Design the main half of a toy's gearbox, the half that the gears are laid into; a lid closes it at a flat seam. The child should see the gears turn. 100,000 a year, indoors, greased inside.

Positions are x ahead and z up from the output shaft, and depth from the seam, in mm:

- Output gear at 0, 0: a 5 mm journal reaching to depth 7.45, with a 2.5 mm hexagon shaft passing out. Up to 12 N on the journal.
- Two fixed 2 mm steel axles reaching to depth 7.5, at 18.8, 4.1 (gear face at depth 4.7) and 9.5, 2.1 (face at 4.5).
- Motor: axis along x at z = −2.9, centred on the seam, front face at x = 28.5, 25 long, 20 round with flats 15 apart, 6 mm nose. Worm thrust up to 5 N either way; it must not rock.
- Lies under a deck at z = 10.6, where a plain 2.4 mm pin at x = 10, depth 11.5 only locates it. A clip 10 mm wide at x = 21.6, hooked over the deck, passes under the case and carries it, and bears on this half's side at depth 8.8.
- Below z = 8, leg pins reach in to depth 11. Ahead to x = 27, nothing below z = −10.7.

The gears should show, so the half shell is moulded in clear ABS with 1.2 mm walls, drafted away from the seam.

Two bosses rise from the floor to 0.15 mm short of their gears' faces and hold the axles without play. A third gives the output journal a 5.1 mm bore. At 12 N over the 5 x 1.85 mm in contact the bearing pressure is 1.3 MPa.

The motor lies in a socket 14 mm long. A V ring at the nose and another on the can, 13.3 mm apart and 0.15 mm tight on the diameter, grip it as the halves are drawn together, so it cannot rock. A 10 mm strap runs along the motor's flat, and its 1.2 mm hook behind the end cap takes the thrust one way; the wall at the motor's front face takes it the other way.

Four posts join fully into the corners, which leaves no thin slivers in the mould's core. Two have 1.6 mm pilots for tapping screws and two have holes for the lid's dowels. A ribbed ear with a 2.7 mm hole takes the pin under the deck.

The part in build123d (millimetres):

```python
"""Gear case. The half that takes the gears, with the strap that hooks behind the motor.

Drawn in side view, from the output shaft's axis at the seam: X ahead, Y up (the brief's z), Z the depth from the seam.
"""

import math
from build123d import *

DRAFT = 0.75
CRUSH = 0.15
SLIP = 0.1
END_PLAY = 0.15  # between layers
SEAT_PLAY = 0.1  # a side, where a piece is only located
LEAD_IN = 0.3
LAND = 2.8  # the length of a hole that has no draft
DECK_UNDER = 10.6
EAR_X = 10
EAR_Y = 11
MODULE = 0.5
WORM_WHEEL_TEETH, FIRST_PINION_TEETH, MIDDLE_TEETH, SECOND_PINION_TEETH, LAST_TEETH = 18, 12, 26, 14, 25
WORM_D = 5
MIDDLE_Z, FIRST_Z = 2.1, 4.1
MIDDLE_AXIS = complex(math.sqrt((MODULE * (SECOND_PINION_TEETH + LAST_TEETH) / 2) ** 2 - MIDDLE_Z**2), MIDDLE_Z)
FIRST_AXIS = MIDDLE_AXIS + complex(math.sqrt((MODULE * (FIRST_PINION_TEETH + MIDDLE_TEETH) / 2) ** 2 - (FIRST_Z - MIDDLE_Z) ** 2), FIRST_Z - MIDDLE_Z)
MOTOR_Z = FIRST_Z - (MODULE * WORM_WHEEL_TEETH + WORM_D) / 2
AXLE_D, AXLE_L = 2, 14  # ISO 2338 pins, seated in the case without play
FIRST_FACES = (-1.5, 1.5, 4.7)
MIDDLE_FACES = (-2.8, 2.1, 4.5)
JOURNAL_D = 5
JOURNAL_L = {1: 2.6, -1: 3.4}
MOTOR_X = 28.5
MOTOR_D = 20
CAN_L = 20
CAP_L = 5
NOSE_D = 6
NOSE_L = 1.6
CASE_W, CASE_REAR, CASE_WALL, CASE_R, SEAM_Y = 16.6, -12, 1.2, 2, 0.5
CASE_DEPTH = {1: CASE_W / 2 + SEAM_Y, -1: CASE_W / 2 - SEAM_Y}  # 1: the half with the strap, -1: the lid
GEAR_ROOM_R = 2  # the inside corners lie within the four posts, which are joined fully to the walls
STRAP_Z = CASE_DEPTH[1] - CASE_WALL
MOTOR_SOCKET_L, STRAP_W, STRAP_HOOK, STRAP_HOOK_L = 14, 10, 1.2, 1.6
NOSE_RING_AT, CAN_RING_AT = -NOSE_L / 2, MOTOR_SOCKET_L - 1.5  # crush rings, from the motor's face
EAR_W, EAR_REACH, EAR_T, EAR_R, EAR_HOLE_D = 10, 13.8, 1.6, 3, 2.7
EAR_RIB_PITCH, EAR_RIB_T, EAR_RIB_H = 6.4, 1, 3.6
CASE_SCREWS, CASE_DOWELS = (25.4 + 7.5j, -8.9 - 7.5j), (25.4 - 8.1j, -9.5 + 8.1j)
SCREW_BOSS_D = 4.2
SCREW_PILOT = 1.6
DOWEL_BOSS_D, DOWEL_D, DOWEL_L, AXLE_BOSS_D, SHAFT_BOSS_D, SHAFT_HOLE = 3.6, 1.6, 1.8, 4.2, 7.4, 3.4


def xy(point):
    return point.real, point.imag


def taper(height):
    """What a drafted wall loses over this height."""
    return height * math.tan(math.radians(DRAFT))


def boss(diameter, start, end):
    """A drafted round boss along Z, with its root at start."""
    with BuildPart() as part:
        with BuildSketch(Plane.XY.offset(start)):
            Circle(diameter / 2)
        extrude(amount=end - start, taper=DRAFT)
    return part.part


def bore(diameter, mouth, end):
    """The room of a hole along Z: a lead-in at its mouth, draft if it is deep, and a straight land at its end."""
    r, way, slope = diameter / 2, math.copysign(1, end - mouth), max(abs(end - mouth) - LEAD_IN - LAND, 0)
    wide = r + taper(slope)
    throat = [(r, end - way * LAND)] if slope else []
    return turned([(0, mouth), (wide + LEAD_IN, mouth), (wide, mouth + way * LEAD_IN), *throat, (r, end), (0, end)])


def turned(profile):
    """A profile of (radius, z) revolved about Z."""
    with BuildPart() as part:
        with BuildSketch(Plane.XZ):
            with BuildLine():
                Polyline(*profile, close=True)
            make_face()
        revolve(axis=Axis.Z)
    return part.part


MOTOR_FACE = Plane((MOTOR_X, MOTOR_Z, 0), (0, 0, 1), (1, 0, 0))


def drafted(x0, x1, y0, y1, depth, radius=0):
    """A drafted block that stands on the seam."""
    with BuildPart() as block:
        with BuildSketch() as base:
            with Locations((x0, y0)):
                Rectangle(x1 - x0, y1 - y0, align=Align.MIN)
            if radius:
                fillet(base.vertices(), radius)
        extrude(amount=depth, taper=DRAFT)
    return block.part


def gear_room(way):
    return drafted(CASE_REAR + CASE_WALL, MOTOR_X - CASE_WALL - 0.3, CASE_WALL - DECK_UNDER, DECK_UNDER - CASE_WALL, way * (CASE_DEPTH[way] - CASE_WALL), GEAR_ROOM_R)


def motor_room(diameter, ring_at, length):
    """A round seat about the motor's axis, with a V ring that the case's screws draw tight on this diameter."""
    r, tip = diameter / 2 + SEAT_PLAY, (diameter - CRUSH) / 2
    return MOTOR_FACE * turned([(0, -length), (r, -length), (r, ring_at - (r - tip)), (tip, ring_at), (r, ring_at + (r - tip)), (r, length), (0, length)])


def nose_seat():
    return motor_room(NOSE_D, NOSE_RING_AT, NOSE_L + 0.5)


def motor_seat(way):
    """The room of the 130 motor's can, 20 across with 15 mm flats, in one half of the case."""
    with BuildPart() as seat:
        add(motor_room(MOTOR_D, CAN_RING_AT, 2 * CAN_L))
        add(drafted(MOTOR_X - taper(CASE_W / 2), MOTOR_X + CAN_L + 2 * CAP_L, -CASE_W, CASE_W, way * (STRAP_Z if way > 0 else CASE_DEPTH[way])), mode=Mode.INTERSECT)
    return seat.part


def case_half(way):
    """What both halves share: shell, motor socket, bearing bosses, corner posts and an ear."""
    depth, floor = CASE_DEPTH[way], way * (CASE_DEPTH[way] - CASE_WALL)
    axle_end = way * (AXLE_L / 2 + 0.1) + SEAM_Y
    with BuildPart() as case:
        with Locations(MOTOR_FACE):
            Cylinder(MOTOR_D / 2 + CASE_WALL, 2 * CAN_L)
        add(drafted(MOTOR_X - CASE_WALL - 0.2, MOTOR_X + MOTOR_SOCKET_L, -CASE_W, CASE_W, way * depth), mode=Mode.INTERSECT)
        add(drafted(CASE_REAR, MOTOR_X - 0.15, -DECK_UNDER, DECK_UNDER, way * depth, CASE_R))
        add(gear_room(way), mode=Mode.SUBTRACT)
        add(motor_seat(way), mode=Mode.SUBTRACT)
        add(nose_seat(), mode=Mode.SUBTRACT)
        for axis, faces in ((FIRST_AXIS, FIRST_FACES), (MIDDLE_AXIS, MIDDLE_FACES)):
            face = faces[-1 if way > 0 else 0] + way * END_PLAY
            with Locations(xy(axis)):
                add(boss(AXLE_BOSS_D, floor, face))
                add(bore(AXLE_D, face, axle_end), mode=Mode.SUBTRACT)
        face = floor - way * JOURNAL_L[way]
        add(boss(SHAFT_BOSS_D, floor, face))
        add(bore(JOURNAL_D + SLIP, face, floor), mode=Mode.SUBTRACT)
        add(bore(SHAFT_HOLE, floor, way * depth), mode=Mode.SUBTRACT)
        for places, diameter in ((CASE_SCREWS, SCREW_BOSS_D), (CASE_DOWELS, DOWEL_BOSS_D)):
            with Locations(*map(xy, places)):
                add(boss(diameter, floor, 0))
        # Ear for the pin under the deck
        root, reach = way * (depth - 0.5), way * EAR_REACH + SEAM_Y
        top = DECK_UNDER - taper(depth)
        with BuildPart(mode=Mode.PRIVATE) as ear:
            with BuildSketch(Plane.XZ.offset(-DECK_UNDER)) as plan:
                Polygon(*[(EAR_X + x, z) for x, z in ((-EAR_W / 2, root), (EAR_W / 2, root), (EAR_W / 2 - 1, reach), (1 - EAR_W / 2, reach))[::way]], align=None)
                fillet(plan.vertices().group_by(Axis.Y)[-1 if way > 0 else 0], EAR_R)
                with Locations((EAR_X, way * EAR_Y + SEAM_Y)):
                    Circle(EAR_HOLE_D / 2, mode=Mode.SUBTRACT)
            extrude(amount=2 * EAR_T)
            add(drafted(CASE_REAR, MOTOR_X, top - EAR_T - 0.2, DECK_UNDER, reach), mode=Mode.INTERSECT)
        add(ear.part)
        for x in (EAR_X - EAR_RIB_PITCH / 2, EAR_X + EAR_RIB_PITCH / 2):
            with BuildSketch(Plane.YZ.offset(x)):
                with BuildLine():
                    Polyline((top - EAR_T / 2, root), (top - EAR_T - EAR_RIB_H, root), (top - EAR_T / 2, root + way * EAR_RIB_H), close=True)
                make_face()
            extrude(amount=EAR_RIB_T / 2, both=True)
    return case.part


depth, inside, rear = CASE_DEPTH[1], STRAP_Z, MOTOR_X + CAN_L + CAP_L + 2 * SEAT_PLAY
with BuildPart() as case:
    add(case_half(1))
    with BuildSketch(Plane.XZ.offset(-MOTOR_Z)):
        Polygon((MOTOR_X + 1, inside), (rear, inside), (rear, inside - STRAP_HOOK), (rear + 0.6, inside - STRAP_HOOK), (rear + STRAP_HOOK_L, inside),
                (rear + STRAP_HOOK_L, depth), (MOTOR_X + 1, depth), align=None)
    extrude(amount=STRAP_W / 2, both=True)
    with Locations(*map(xy, CASE_SCREWS)):
        add(bore(SCREW_PILOT, 0, depth - CASE_WALL), mode=Mode.SUBTRACT)
    with Locations(*map(xy, CASE_DOWELS)):
        add(bore(DOWEL_D + SLIP, 0, DOWEL_L + 0.5), mode=Mode.SUBTRACT)

result = case.part
```
